Design the end wall between the motor and the brake of a robot's joint drive; 120 are needed a year. The datum is the motor housing's end face; "in" is toward the windings, "out" toward the brake.

- Motor housing: bore 82.04 mm, outside 94 mm, four M3 threads on an 88 mm circle at 45°.
- Rear ball bearing of the rotor: 44 mm outside, 5 mm wide, its inner end 3 mm in. A wave washer behind it, 0.8 mm high when fitted, preloads it. The shaft is 35 mm.
- The coils end 4 mm in.
- The brake's face bears 4 mm out. Three M3 threads on a 65 mm circle, the first at 30°, hold it. It brakes with 1.8 Nm, up to a quarter more.
- A rear cup with a 73 mm bore is centred on this piece, and its flange bears 2.5 mm out.
- The rotor runs at up to 1,920 rpm.

The rotor's air gap depends on the bearing being true to the motor's bore. I turn the 44 mm bearing seat and the 82.01 mm spigot from the same side in one clamping, in 6061.

The heights follow from the neighbours: a 3 mm spigot, a 2.5 mm flange and a 1.5 mm step, 7 mm in all. The step is 72.97 mm across and centres the rear cup.

The bearing's bore is 5.8 mm deep, for the bearing and its squeezed washer. A lip 1.2 mm thick remains behind them, open at 38 mm, so the shaft turns free.

The brake's screws come from the winding side, where the coils are only 1 mm away. They are therefore countersunk, with their heads below the face. Their load is small: 2.25 Nm over three screws at 32.5 mm is 23 N each. Four 3.4 mm holes in the flange pass the screws that clamp cup and shield to the motor together.

The model, in build123d:

```python
"""Medium shield. The motor housing's end face is at z = -69, and "in" is +z."""

import math
from dataclasses import dataclass
from build123d import *

LEAD = 0.5  # lead-in chamfer
SLIP = 0.03  # off a spigot that slides into its H7 bore
BOND = 0.04  # play of a bonded seat
CLEAR = {3: 3.4, 4: 4.5, 5: 5.5, 6: 6.6, 12: 13.5}
SUNK_HEAD = {3: 6.72, 4: 8.96, 5: 11.2}  # ISO 10642
SINK = 0.3  # countersunk heads lie so far under the face
DOWN = (Align.CENTER, Align.CENTER, Align.MAX)
PROUD = 2  # a gear's output stands so far out of its wall
SEAL_WIDTH = 4
WAVE_HUB, WAVE_RECESS = 3, 2.5  # behind a wave generator's cam, and in its front for the retaining ring
RING_GROOVE = 0.9
SHIELD_FLANGE = 2.5
SHIELD_STEP = 1.5
CUP_SCREWS_AT = 45
WAVE_WASHER = 0.8
MOTOR_WALL = 6
PLATE_SPIGOT = 1.5
LEAD_HOLE = {"motor": 6, "thermistor": 4}  # in the motor housing
OUTLET_HIGH, OUTLET_LONG = 2, 3  # where the lead leaves a resolver; this block clocks it in the slot


@dataclass
class Drive:
    """One size of drive. Its axis is z, the output looks along +z, and the gear's output face is z = 0."""
    name: str
    size: int  # of the strain wave gear
    reduction: int
    efficiency: float
    gear_d: float
    gear_long: float
    gear_circle: float
    gear_pilot: float
    out_d: float
    out_long: float
    out_circle: float
    spline_d: float
    screw: int
    mount_screw: int  # lengths of the screws in the outer ring, the output and the motor flange
    out_screw: int
    hold_screw: int
    wave_long: float
    shaft_d: float
    shaft_bore: float
    nose_d: float  # where the output plate's seal runs on the shaft
    nose_seal_d: float
    key: int
    key_long: tuple  # under the wave generator, under brake hub and resolver
    bearing: str
    bearing_d: float
    bearing_wide: float
    seal_d: float
    out_seal_d: float
    flange: float
    stator_d: float
    stator_bore: float
    stack: float
    end_turn: float  # of coils that are each wound on one tooth
    brake_d: float
    brake_long: float
    resolver_d: tuple  # on the rotor shaft, on the cable tube
    resolver_gap: tuple  # diameters of their air gaps
    resolver_long: float
    cup_d: float
    cup_floor: float
    tube_d: float
    tube_bore: float
    plate: float
    floor: float  # of the link under the output screws
    cord: float  # of the O-rings
    motor_nm: float  # for long, shut and uncooled: 16 kPa at the air gap
    brake_nm: float
    mean_nm: float  # the gear's limits: mean, repeated peak, and in an emergency stop
    peak_nm: float
    stop_nm: float
    cable: float  # diameters of the power cable and of the motor's lead
    lead: float
    saddle: tuple  # on a pitch drive's cup: width of the bundle, height of the base

    def __post_init__(self):
        self.ratio = self.reduction + 1  # the flexspline is held
        self.rated_nm = min(int(self.efficiency * self.ratio * self.motor_nm), self.mean_nm)
        self.wall = self.out_long - PROUD
        self.wave_z = -2.5
        self.wave_back = self.wave_z - self.wave_long - WAVE_HUB
        self.wave_ring = self.wave_z - WAVE_RECESS
        self.nose_seal_z = SEAL_WIDTH - PLATE_SPIGOT
        self.nose_z, self.tube_z = self.nose_seal_z + 0.5, self.nose_seal_z + 1
        self.web_z = -self.gear_long - 1.5
        self.bearing_z = self.web_z + self.bearing_wide
        self.seal_z = self.bearing_z + 1.5
        self.stack_z = self.web_z - 0.5 - self.end_turn
        self.stack_back = self.stack_z - self.stack
        self.shield_z = self.stack_back - self.end_turn - 1
        self.brake_z = self.shield_z - self.bearing_wide - 2
        self.hub_z = self.brake_z - 1
        self.cup_z = self.brake_z + SHIELD_STEP
        self.motor_back = self.cup_z + SHIELD_FLANGE
        self.brake_back = self.brake_z - self.brake_long
        self.resolver_z = (self.brake_back - 1, self.brake_back - 3.5 - self.resolver_long)
        self.resolver_back = tuple(z - self.resolver_long for z in self.resolver_z)
        self.bush_z = self.resolver_back[1] - 1.5
        self.back = self.bush_z - self.cup_floor
        self.seat_d = self.shaft_d - 2
        self.key_z = ((self.wave_ring + self.wave_back) / 2, self.resolver_back[0] + 1 + self.key_long[1] / 2)
        self.shaft_grooves = ((self.seat_d, self.wave_ring + RING_GROOVE), (self.shaft_d, self.bearing_z + RING_GROOVE),
                              (self.seat_d, self.resolver_back[0]))  # the diameter that each is cut in, and its front flank
        self.rotor_bore = self.shaft_d + 2
        self.motor_d = self.stator_d + 2 * MOTOR_WALL
        self.motor_circle = self.stator_d + MOTOR_WALL
        self.brake_circle = self.brake_d - 7
        self.tube_body, self.bush_d = self.tube_d + 1, self.tube_d + 3
        self.boss_d = self.nose_seal_d + 6
        self.dowel_long, self.ring_dowel = 4 * self.screw, 2 * self.screw + 2  # in the gear's output, in its fixed ring
        self.dowel_hole = self.screw + 0.5  # blind, so that the dowel is shut in
        self.rings = (self.spline_d + 3 + (self.size > 17) * 2, self.gear_pilot + 3)  # bores of the O-rings, front and back
        self.slot_floor, self.slot_end = self.resolver_d[1] / 2 - 1, self.resolver_z[1] - 1 - OUTLET_LONG
        outlets = [(d / 2 + OUTLET_HIGH, z - 1 - OUTLET_LONG / 2, self.cup_d / 2) for d, z in zip(self.resolver_d, self.resolver_z)]
        self.leads = {**dict.fromkeys(LEAD_HOLE, (self.stator_d / 2 - 2, self.stack_back - self.lead / 2 - 0.25, self.motor_d / 2)),
                      "brake": (self.brake_d / 2, self.brake_back + 4, self.brake_d / 2 + 2.5),
                      "motor resolver": outlets[0], "output resolver": outlets[1]}  # r and z where each begins, and the wall that it passes


MEDIUM = Drive("Medium", size=25, reduction=100, efficiency=0.7, gear_d=110, gear_long=34, gear_circle=102, gear_pilot=86, out_d=85, out_long=11, out_circle=77, spline_d=62,
               screw=4, mount_screw=35, out_screw=20, hold_screw=16, wave_long=11,
               shaft_d=35, shaft_bore=27, nose_d=32, nose_seal_d=42, key=3, key_long=(10, 20),
               bearing="6707", bearing_d=44, bearing_wide=5, seal_d=45, out_seal_d=91, flange=8,
               stator_d=82, stator_bore=60, stack=23, end_turn=3, brake_d=72, brake_long=15,
               resolver_d=(58, 52), resolver_gap=(42, 35), resolver_long=8, cup_d=68, cup_floor=5,
               tube_d=25, tube_bore=22, plate=4, floor=7, cord=1.5,
               motor_nm=2, brake_nm=1.8, mean_nm=140, peak_nm=204, stop_nm=369, cable=4.5, lead=3, saddle=(18, 5))
FLIP = Rot(0, 180, 0)


def polar(r, degrees):
    return r * math.cos(math.radians(degrees)), r * math.sin(math.radians(degrees))


def ring(circle, number, z=0, start=0, under=False):
    """Places on a bolt circle, looking up, or down if under."""
    return [Pos(*polar(circle / 2, start + 360 * k / number), z) * (FLIP if under else Location()) for k in range(number)]


def chamfered(points):
    """An outline of (r, z) or (r, z, chamfer), with its chamfers drawn out."""
    out = []
    for before, here, after in zip(points[-1:] + points[:-1], points, points[1:] + points[:1]):
        if len(here) == 2:
            out.append(here)
            continue
        for other in (before, after):
            share = here[2] / math.dist(here[:2], other[:2])
            out.append((here[0] + (other[0] - here[0]) * share, here[1] + (other[1] - here[1]) * share))
    return out


def section(points, plane=Plane.XZ):
    """The half section of a round piece."""
    with BuildSketch(plane) as sketch:
        Polygon(*chamfered(points), align=None)
    return sketch.sketch


def bore(d, depth, over=0):
    """over: how far above a curved face the cut begins."""
    with Locations((0, 0, over)):
        Cylinder(d / 2, depth + over, align=DOWN, mode=Mode.SUBTRACT)


def countersunk(size, depth):
    mouth = SUNK_HEAD[size] / 2 + SINK + LEAD
    bore(CLEAR[size], depth)
    with Locations((0, 0, LEAD)):
        Cone(size / 2, mouth, mouth - size / 2, align=DOWN, mode=Mode.SUBTRACT)


def shield_section(s):
    spigot, step, floor = (s.stator_d + BOND - SLIP) / 2, (s.brake_d + 1 - SLIP) / 2, s.shield_z - s.bearing_wide - WAVE_WASHER
    lip = s.shaft_d / 2 + 1.5
    return [(s.bearing_d / 2, s.shield_z, 0.3), (spigot, s.shield_z, LEAD), (spigot, s.motor_back), (s.motor_d / 2, s.motor_back, 0.3),
            (s.motor_d / 2, s.cup_z, 0.3), (step, s.cup_z), (step, s.brake_z, 0.3), (lip, s.brake_z), (lip, floor), (s.bearing_d / 2, floor)]


s = MEDIUM

with BuildPart() as part:
    revolve(section(shield_section(s)), Axis.Z)
    with Locations(ring(s.motor_circle, 4, s.motor_back, CUP_SCREWS_AT)):
        bore(CLEAR[3], SHIELD_FLANGE)
    with Locations(ring(s.brake_circle, 3, s.shield_z, 30)):
        countersunk(3, s.shield_z - s.brake_z)

result = part.part
```
